- One of two plates that form a humanoid's upper arm. It serves as the rear plate of the left arm and the front plate of the right. Datum: shoulder roll axis, arm's mid-plane.
- Shoulder: a face 23 mm from the mid-plane. On one arm it takes a 22 mm servo horn (four M2 on a 16 mm circle, at 45°), on the other a bush with a 7 mm press spigot.
- Elbow servo: side face 17 mm from the mid-plane, axis 98 mm down and 16 mm outward; M2.5 tab holes 12.5 mm to each side, 11 and 31 mm above that axis.
- Spacer to the other plate: end face at 23 mm, three M2.5 threads 6.5 mm apart, 49.5 mm down, centred 16 mm outward.
- Fully folded, the forearm's fork comes to 13.5 mm inward of the elbow's centreline, 21.6 mm above its axis.
- Stall at the shoulder 2.83 N m.
- 24 a year.

Shoulder and elbow need faces 6 mm apart, so the plate is joggled: it steps inward between 54 and 62.6 mm down, below the spacer and above the servo's tabs. In 1.5 mm aluminium 5052-H32 that is a laser cut and one joggle.

The shoulder end has both the horn's screw holes and a reamed 7 mm pivot, so the same piece works on the driven side of one arm and the idler side of the other.

Below the shoulder the plate is 31 mm wide, centred on the elbow. An 18 × 11 mm window lightens it. Even if one plate took the whole stalled torque, the section there would see 2830 / 193 = 15 MPa.

The folded fork would cut 2 mm into a straight inner edge, so that edge has a notch 3 mm deep; the outer edge has the same. The plate ends 7 mm short of the elbow axis. Two small slots sit near the shoulder.

CAD program (build123d, mm):

```python
"""Arm plate B."""

from math import cos, radians, sin, sqrt, tan
from build123d import *

thin = 1.5
corner_r = 2
through = 150
m2_hole = 2.2
m25_hole = 2.7
servo_face = 17
lug_rows = (11, 31)
lug_half = 12.5
horn_circle = 16
horn_face = 23
pivot_hole = 7
idler_gap = horn_face - servo_face
thigh_top_r = 11
upper_arm_l, upper_arm_out, upper_arm_half, arm_joggle, arm_joggle_angle, arm_horn_turn = 98, 16, 15.5, 54, 35, 45
spacer_z = 49.5
spacer_pitch = 6.5
arm_window, arm_slots = (7, 25, -44, -33, 2), [((12, -23), (19, -23), 3), ((10, -11), (13.5, -15), 4)]


def rounded(points):
    """A polygon whose corners (x, y, radius) are rounded."""
    with BuildSketch() as sketch:
        Polygon(*[p[:2] for p in points], align=None)
        for x, y, radius in (p for p in points if len(p) > 2):
            fillet(sketch.vertices().sort_by_distance((x, y, 0))[0], radius)
    return sketch.sketch


def box(x0, x1, y0, y1, radius=0):
    return rounded([(x, y, radius) if radius else (x, y) for x, y in ((x0, y0), (x1, y0), (x1, y1), (x0, y1))])


def belt(circles):
    """The outline that runs anticlockwise round circles (x, y, radius); radius 0 is a sharp corner, a negative one hollow."""
    runs = []
    for (x0, y0, r0), (x1, y1, r1) in zip(circles, circles[1:] + circles[:1]):
        span = Vector(x1 - x0, y1 - y0)
        way, lean = span.normalized(), (r0 - r1) / span.length
        out = way * lean + Vector(way.Y, -way.X) * sqrt(1 - lean**2)
        runs.append((Vector(x0, y0) + out * r0, Vector(x1, y1) + out * r1))
    with BuildSketch() as sketch:
        with BuildLine():
            for (start, end), (onward, _) in zip(runs, runs[1:] + runs[:1]):
                Line(start, end)
                if (onward - end).length > 1e-6:
                    TangentArc(end, onward, tangent=end - start)
        make_face()
    return sketch.sketch


def strip(corners, t):
    """The section of a folded sheet: the corners of one face, with the metal on their left."""
    points = [Vector(c) for c in corners]
    ways = [(b - a).normalized() for a, b in zip(points, points[1:])]
    lefts = [Vector(-w.Y, w.X) for w in ways]
    mitres = [lefts[0], *[(a + b) / (1 + a.dot(b)) for a, b in zip(lefts, lefts[1:])], lefts[-1]]
    radii = [(), *[(2 * t, t) if a.cross(b).Z > 0 else (t, 2 * t) for a, b in zip(ways, ways[1:])], ()]
    near = [(p.X, p.Y, *r[:1]) for p, r in zip(points, radii)]
    far = [(p.X + t * m.X, p.Y + t * m.Y, *r[1:]) for p, m, r in zip(points, mitres, radii)]
    return rounded(near + far[::-1])


def holes(d, spots):
    with BuildSketch() as sketch:
        with Locations(*spots):
            Circle(d / 2)
    return sketch.sketch


def ring(circle, count=4):
    return [(circle / 2 * cos(radians(360 * k / count)), circle / 2 * sin(radians(360 * k / count))) for k in range(count)]


def horn_holes(centre=pivot_hole):
    """The standard horn's face: four M2 on a circle of 16, round a pilot hole."""
    return holes(centre, [(0, 0)]) + holes(m2_hole, ring(horn_circle))


def slot(a, b, width):
    with BuildSketch() as sketch:
        SlotCenterPoint(((a[0] + b[0]) / 2, (a[1] + b[1]) / 2), b, width)
    return sketch.sketch


def free_corners(part, t):
    """The sharp outer corners of a sheet's outline."""
    found = []
    for edge in part.edges().filter_by(GeomType.LINE).filter_by(lambda e: abs(e.length - t) < 1e-4):
        faces = [f for f in part.faces() if any(edge.is_same(e) for e in f.edges())]
        if all(f.geom_type == GeomType.PLANE for f in faces):
            a, b = (f.normal_at() for f in faces)
            if a.dot(b) < 0.8 and part.is_inside(edge.center() + (a - b) * 0.05) + part.is_inside(edge.center() + (b - a) * 0.05) == 0:
                found.append(edge)
    return found


def at_x(x):
    """For sketches in y and z that grow toward +x."""
    return Plane.YZ.offset(x)


def at_y(y):
    """For sketches in x and z that grow toward -y."""
    return Plane.XZ.offset(-y)


CUT = dict(amount=through, both=True, mode=Mode.SUBTRACT)
TRIM = dict(amount=through, both=True, mode=Mode.INTERSECT)
lug_spots = [(across, row) for row in lug_rows for across in (-lug_half, lug_half)]


def make_arm_plate_a():
    """The other plate, from the roll axis: front of the left arm, rear of the right. This part is its mirror image."""
    lower = arm_joggle + idler_gap / tan(radians(arm_joggle_angle))
    inner, outer, end = upper_arm_out - upper_arm_half, upper_arm_out + upper_arm_half, upper_arm_l - lug_rows[0] + 4
    with BuildPart() as plate:
        extrude(at_x(-20) * strip([(-horn_face, 20), (-horn_face, -arm_joggle), (-servo_face, -lower), (-servo_face, -end)][::-1], thin), amount=60)
        extrude(at_y(0) * belt([(0, 0, thigh_top_r), (inner - 4, -18, -4), (inner, -end, 0), (outer, -end, 0), (outer - 4, -20, 4)]), **TRIM)
        fillet(free_corners(plate.part, thin), corner_r)
        for side in (-1, 1):  # room for the elbow fork
            x = upper_arm_out + side * upper_arm_half
            extrude(at_y(0) * slot((x, lug_rows[0] + 7.5 - upper_arm_l), (x, lug_rows[1] - 6.5 - upper_arm_l), 6), **CUT)
        extrude(at_y(0) * Rot(0, 0, arm_horn_turn) * horn_holes(), **CUT)
        extrude(at_y(0) * box(*arm_window), **CUT)
        for sizes in arm_slots:
            extrude(at_y(0) * slot(*sizes), **CUT)
        extrude(at_y(0) * holes(m25_hole, [(upper_arm_out + k * spacer_pitch, -spacer_z) for k in (-1, 0, 1)]), **CUT)
        extrude(at_y(0) * holes(m25_hole, [(upper_arm_out + across, row - upper_arm_l) for across, row in lug_spots]), **CUT)
    return plate.part


with BuildPart() as plate:
    add(mirror(make_arm_plate_a(), Plane.XZ, mode=Mode.PRIVATE))

result = plate.part
```
